Each drive wheel of our mobile robot is pressed to the floor by a coil spring. The spring comes up through a 50 mm hole in the chassis shelf, a 6 mm plate of 5052 aluminium, and needs something above the shelf to push against. That is your part.

Take the shelf's top face and the hole's axis as datum. The spring ends in a plastic seat, a 42 mm disc with a central peg 10 mm in diameter and 3.5 mm long that points up. The disc must bear on a flat face 29 mm above the shelf. The spring pushes up with 230 N at rest and 350 N when the wheel is fully raised, many times a day. The seat must not wander sideways. Two per robot, 80 a year.

The spring needs a bridge over the hole, so a bent channel standing on its two edges does the job. It is 4 mm 5052 sheet, laser cut, bent twice and welded to the shelf, which is the same alloy.

The channel is 62 mm across outside and 50 mm wide. Inside, 54 mm is left between the legs; after the 4 mm bend radii a flat of 46 mm remains for the 42 mm seat. The legs also stand clear of the 50 mm hole.

The underside of the crown is 29 mm above the shelf, as asked. A 10.2 mm hole takes the seat's peg and holds it central; the peg is shorter than the sheet is thick, so it doesn't stick out.

Treated as a simple beam, the crown sees 350 × 54 / 4 = 4,725 N mm. At the hole its section modulus is 39.8 × 4² / 6 = 106 mm³, which gives 45 MPa. That is low enough for a load that repeats.

The part in CadQuery (millimetres):

```python
"""Spring tower. Heights count from the floor: the shelf's top face is z = 161, and the hole's axis is the z axis."""

import cadquery as cq

SHELF_Z, SHELF_T = 155, 6
SHELF_TOP = SHELF_Z + SHELF_T
CHASSIS_T = 4
SPRING_PEG = 10
TOWER_W, TOWER_L, TOWER_CROWN = 50, 62, 190


def block(l, top, r):
    """A block on the shelf, as wide as the tower, with its long top edges rounded."""
    return (
        cq.Workplane("XY", origin=(0, 0, SHELF_TOP))
        .box(TOWER_W, l, top - SHELF_TOP, centered=(True, True, False))
        .edges("|X and >Z")
        .fillet(r)
    )


# A channel that opens downward, bent at an inside radius of one thickness.
tower = (
    block(TOWER_L, TOWER_CROWN + CHASSIS_T, 2 * CHASSIS_T)
    .cut(block(TOWER_L - 2 * CHASSIS_T, TOWER_CROWN, CHASSIS_T))
    .faces(">Z")
    .workplane(origin=(0, 0, 0))
    .hole(SPRING_PEG + 0.2, CHASSIS_T)
)

result = tower
```
